- Seals a steel cover into the underside of a cast-iron robot base, against dust and splashed water (IP54).
- The recess is 320 mm across and 7 mm deep, round an opening of about 289 mm.
- The cover is flat, 318 mm across and 2 mm thick.
- Eight M4 screws on a 304 mm circle hold it. Their heads stand 2.2 mm high and must stay above the floor line.
- No pressure; some oil and grease; 0 to 45 °C.
- 400 a year.

The recess leaves 7 − 2 − 2.2 = 2.8 mm for the squeezed seal, so a flat sheet fits and a thick cord wouldn't. I take 3 mm soft closed-cell NBR sponge, which stands oil and is tightened to about 2 mm.

The ring is 318 mm outside, level with the cover, and 290 mm inside, so it stays out of the opening. That makes a band 14 mm wide with the screws on its middle line. The 4.5 mm holes leave 4.75 mm of rubber on either side. A steel-rule die cuts outline and holes in one stroke, and needs no mould.

A solid sheet wouldn't seal surely between the screws, which stand 119 mm apart. To squeeze 1.5 mm of solid NBR by 0.2 mm takes at least 0.5 MPa, or 7 N per mm of the band, and that would bow the cover's rim (a strip 30 x 2 mm, held at both screws) by about 0.9 mm. The sponge takes only about 0.05 MPa, or 0.7 N per mm, which bows the rim by about 0.1 mm, so the cover presses it down all round. Nothing hard stops the screws: they go in with thread-locker, and are turned only until the cover's face lies 7 − 2 − 2 = 3 mm above the floor line. The heads then stay 7 − 2 − 2 − 2.2 = 0.8 mm above the floor line.

CAD program (CadQuery, mm):

```python
"""Floor gasket."""

import cadquery as cq

GASKET_SHEET = 3  # soft closed-cell NBR sponge, free; tightened to about 2
CLEAR = {3: 3.4, 4: 4.5, 5: 5.5, 6: 6.6, 8: 9, 10: 11, 12: 13.5}

FLOOR_COVER = dict(d=318, bore=288, pcd=304, count=8, start=22.5)

thick = GASKET_SHEET

result = (
    cq.Workplane("XY")
    .circle(FLOOR_COVER["d"] / 2)
    .circle((FLOOR_COVER["bore"] + 2) / 2)
    .polarArray(FLOOR_COVER["pcd"] / 2, FLOOR_COVER["start"], 360, FLOOR_COVER["count"])
    .circle(CLEAR[4] / 2)
    .extrude(thick)
)
```
